Four of these draw in the wedge that locks a crusher's wear plate to its swinging jaw, each with a steady pull of 50 kN while the jaw is loaded 20,000 times an hour. Measured forward from the nut's seat on the jaw's back, a 24 mm clearance hole runs 348 mm to the head's seat in the wedge, at the bottom of a pocket 32 mm wide and about 30 mm deep that opens toward the falling rock; at the back come a 3 mm washer and two M20 nuts, each 18 mm high. The wedge starts proud of its final place, only the back can be reached with a spanner, and the outdoor machines take 160 a year.

Nobody can hold the head, so the pocket must. I upset a round head 38 mm across on C45 bar and mill four flats 30 mm apart; in a 32 mm pocket it cannot turn. It is 12.5 mm high and so lies about 17 mm below the wedge's face, out of the way of the rock.

An M20 thread has 245 mm² of section, so 50 kN gives 204 MPa.

Hole, washer and two nuts take 348 + 3 + 36 = 387 mm. The shank is 415 mm long, and the other 28 mm lets the nuts start while the wedge still stands proud. The thread is 100 mm long and begins 33 mm inside the nut's seat, so the nuts can follow as the wedge is drawn deeper.

The long shank stretches about 50,000 × 348 / (314 × 210,000) = 0.26 mm, which keeps some pull when the wedge settles. Zinc plating protects it from rain.

The model, in CadQuery:

```python
"""Wedge bolt. The head bears on z = 0, its seat in the wedge; +z looks forward, and the nut's seat on the jaw's back lies on z = -348."""

import cadquery as cq

WEDGE_BOLT_HEAD = 38
WEDGE_BOLT_D, WEDGE_BOLT = 20, 415  # tightened to 200 N m
FLATS = {12: 18, 16: 24, 20: 30, 24: 36, 36: 55}
HEAD = {12: 7.5, 16: 10, 20: 12.5, 24: 15}
d = WEDGE_BOLT_D
length = WEDGE_BOLT
corners = WEDGE_BOLT_HEAD

head = (
    cq.Workplane("XY")
    .circle(corners / 2)
    .extrude(HEAD[d])
    .intersect(cq.Workplane("XY").rect(FLATS[d], FLATS[d]).extrude(HEAD[d]))
)
bolt = cq.Workplane("XY").circle(d / 2).extrude(-length).union(head)

result = bolt
```
